A soft gripping pad is needed for the underside of a prosthetic fingertip, 30 a year, for dry daily use. Take the fingertip's fixed bend as datum, x toward the tip and z toward the nail: the pad is bonded to a curved face that runs from z = -5.9 mm at x = -12 through -3.9 at x = 7 to about -7.5 at the front, with a round-ended locating rib 8 mm long and 5 mm wide at its lower end, widening by 5° a side toward its root, centred at x = 9 and reaching down to z = -7.6. Its outside continues the finger's skin, which is 17 mm wide at the bend and ends at x = 23.4. It presses objects with up to 12.3 N near x = 16, and a 0.4 mm cord must be threaded from below round a pin near x = -8 with the pad in place.

The pad has to yield and grip, so it is silicone, cast in a simple mould that thirty pieces a year can carry. About 6 mm of rubber lies under the contact point at x = 16, enough to shape itself to an object.

The upper face follows the fingertip's bonding curve. A groove in it takes the rib, so the pad finds its place while the adhesive is wet and side loads don't rest on the bond alone. About 2 mm of silicone remains under the rib's rear end.

The rear is a tongue about 13 mm wide, as the finger's skin trims it, with corners of 3 mm radius, which leaves no sharp corner to peel. A slit 5 mm long and 1.2 mm wide runs through it from x = -10 to -5, under the cord's pin. A new cord goes in there without the pad coming off. The slit widens by 2° a side toward the outside, so the mould's blade draws out.

The part in build123d (millimetres):

```python
"""Finger pad."""

import math
from collections import namedtuple
from functools import cache
from build123d import *

REACH = 16  # a cut this long is past any link's skin
Digit = namedtuple("Digit", "at fan proximal middle half top pin tip anchor")
DIGITS = {
    "index": Digit((-111, -18, -4), 1.5, 27.5, 27, 9.5, 8.5, 18, "finger", 20.5),
    "middle": Digit((-115.5, 3.2, -2), -0.3, 30.5, 29.5, 9.4, 8.5, 18, "finger", 22),
    "ring": Digit((-110.5, 24, -4), -4, 26.5, 27.5, 8.6, 7.5, 17, "finger", 20.5),
    "little": Digit((-101.5, 40.4, -6), -10.5, 19.5, 22, 7.7, 7, 15, "little", 16),
    "thumb": Digit((-46.4, -23.2, -44.8), 20, 33, 18.2, 10.6, 11.6, 21, "thumb", 19),
}
BELLY = 8.3
FULLNESS = 2.4  # of the sections: 2 is an ellipse
TIPS = {
    "finger": [(-13, 8.7, 7.5, -7.9), (0, 8.5, 7, -8), (3, 8.5, 6.1, -8.9), (10, 8.3, 3.2, -11.8), (16, 7.4, 0.6, -13), (20, 5.6, -1.6, -12.4), (22.4, 3.4, -3.8, -10.6), (23.4, 1, -6.1, -8.1)],
    "little": [(-10, 7.4, 6.6, -7.7), (0, 7.2, 6.1, -7.6), (3, 7.1, 5.2, -8.3), (9, 6.9, 2.7, -10.4), (15, 6.1, 0.1, -11.6), (18.5, 4.7, -1.8, -11.1), (20.6, 2.9, -3.6, -9.6), (21.5, 1, -5.6, -7.6)],
    "thumb": [(-6, 10.4, 10.8, -8.2), (0, 10.2, 9.9, -8.2), (3, 10, 9.3, -8.3), (8, 9.4, 8.1, -8.3), (12, 8.3, 7, -7.6), (15.5, 6.5, 5.5, -6.2), (18, 4, 3.5, -4), (19, 1.2, 1, -1.4)],
}
PADS = {
    "finger": [(-12, -5.9), (-3, -5.9), (2, -5.2), (7, -3.9), (12, -5.6), (17, -7), (26, -7.5)],
    "little": [(-9, -5.7), (-3, -5.7), (2, -4.9), (6, -3.7), (11, -5.2), (16, -6.5), (24, -7)],
    "thumb": [(-4, -5.9), (-1, -5.5), (2, -3.5), (6, -1.5), (11, -1), (15, -0.9), (22, -0.8)],
}
PAD_TONGUES, TONGUE_R = {"finger": 6.8, "little": 5.6}, 3  # half width of a pad's rear end, where the skin leaves it that wide, and the radius of its two round corners
PAD_SLITS, PAD_SLIT_W = {"finger": (-10, -5), "little": (-7.5, -4.5)}, 1.2  # x from and to; the tendon is led round its turning pin through it
KEEL = (9, 8, 5, 2)  # the rib that locates a pad: x, length, width, depth
Hinge = namedtuple("Hinge", "r neck bearing spring")  # r and neck: radius of the tongue in a finger's joint, and its half width at the back; not the pad's tongue
HINGES = {
    "knuckle": Hinge(5.4, 4.6, "Knuckle", "Knuckle"),
    "middle joint": Hinge(4.9, 4.6, "Joint", "Middle joint"),
    "little knuckle": Hinge(4.9, 4.6, "Joint", "Little knuckle"),
    "thumb knuckle": Hinge(6.5, 5.2, "Thumb", "Knuckle"),
    "thumb middle joint": Hinge(6.5, 5.2, "Thumb", "Middle joint"),
}


def hinge(digit, joint):
    return HINGES.get(f"{digit} {joint}", HINGES[joint])


def faired(rows, count, easing):
    """Rows at even steps, on curves that follow the given rows and never overshoot them; each easing evens them further."""
    steps = [math.sqrt(max(abs(v - u) for u, v in zip(a, b))) for a, b in zip(rows, rows[1:])]
    rates = [[(v - u) / h for u, v in zip(a, b)] for a, b, h in zip(rows, rows[1:], steps)]
    slopes = [rates[0], *([2 * p * q / (p + q) if p * q > 0 else 0 for p, q in zip(a, b)] for a, b in zip(rates, rates[1:])), rates[-1]]
    out = []
    for i in range(count):
        s, k = i * sum(steps) / (count - 1), 0
        while k < len(steps) - 1 and s > steps[k]:
            s, k = s - steps[k], k + 1
        t, h = s / steps[k], steps[k]
        out.append([(1 + 2 * t) * (1 - t) ** 2 * a + t * (1 - t) ** 2 * h * p + t * t * (3 - 2 * t) * b + t * t * (t - 1) * h * q
                    for a, b, p, q in zip(rows[k], rows[k + 1], slopes[k], slopes[k + 1])])
    for _ in range(easing):
        out[1:-1] = [[(p + 2 * q + r) / 4 for p, q, r in zip(*three)] for three in zip(out, out[1:], out[2:])]
    return out


def loop(points):
    return Wire([Edge.make_spline(points, periodic=True, parameters=list(range(len(points) + 1)))])


def oval(half, top, bottom, degrees):
    """y and z on a digit's section, so many degrees round from its back."""
    c, s = math.cos(math.radians(degrees)), math.sin(math.radians(degrees))
    r = (abs(c) ** FULLNESS + abs(s) ** FULLNESS) ** (-1 / FULLNESS)
    return half * r * s, (top + bottom) / 2 + (top - bottom) / 2 * r * c


def limb(rows, count, easing=0):
    """A smooth solid along x through rows of x, half width, top and bottom."""
    return Solid.make_loft([loop([(x, *oval(*size, 180 + 22.5 * k)) for k in range(16)]) for x, *size in faired(rows, count, easing)])


@cache
def outer_skin(digit, less=0):
    size = DIGITS[digit]
    root = [(x, size.half, size.top, -BELLY) for x in (-hinge(digit, "middle joint").r - 1.2, 3)]
    rows = root + [(size.middle + x, *section) for x, *section in TIPS[size.tip]]
    return limb([(x, half - less, top - less, bottom + less) for x, half, top, bottom in rows], 28, 1)


@cache
def pad_room(tip):
    """All that lies under a pad's glue face, in the fingertip's frame."""
    edge = PADS[tip]
    with BuildPart() as room:
        with BuildSketch(Plane.XZ):
            with BuildLine():
                Spline(*edge)
                Polyline(edge[-1], (edge[-1][0], -2 * REACH), (edge[0][0] - 5, -2 * REACH), edge[0])
            make_face()
        extrude(amount=REACH, both=True)
        x, length, width, depth = KEEL
        with BuildSketch(Plane.XY.offset(edge[4][1] - depth)):
            with Locations((x, 0)):
                SlotOverall(length, width)
        extrude(amount=REACH, taper=-5, mode=Mode.SUBTRACT)
        # the two round corners of its rear end, with draft
        for side in (1, -1) if tip in PAD_TONGUES else ():
            with BuildSketch(Plane.XY.offset(edge[0][1] + 1)):
                with Locations((edge[0][0] + TONGUE_R, side * (PAD_TONGUES[tip] - TONGUE_R))):
                    Rectangle(REACH, REACH, align=(Align.MAX, Align.MIN if side > 0 else Align.MAX))
                    Circle(TONGUE_R, mode=Mode.SUBTRACT)
            extrude(amount=REACH / 2, dir=(-0.2, 0.05 * side, -1), mode=Mode.SUBTRACT)
    return room.part


def pad_skin(tip):
    digit = {"finger": "ring", "little": "little", "thumb": "thumb"}[tip]
    return outer_skin(digit).moved(Pos(-DIGITS[digit].middle, 0, 0))


def pad_blank(tip):
    """What the mould's cavity gives a pad: the fingertip's skin, less the threading slit."""
    with BuildPart() as blank:
        add(pad_skin(tip))
        if tip in PAD_SLITS:
            start, end = PAD_SLITS[tip]
            with BuildSketch(Plane.XY.offset(PADS[tip][0][1] + 1)):
                with Locations(((start + end) / 2, 0)):
                    SlotOverall(end - start, PAD_SLIT_W)
            extrude(amount=-REACH / 4, taper=-2, mode=Mode.SUBTRACT)
    return blank.part


tip = "finger"

with BuildPart() as silicone:
    add(pad_blank(tip))
    add(pad_room(tip), mode=Mode.INTERSECT)

result = silicone.part
```
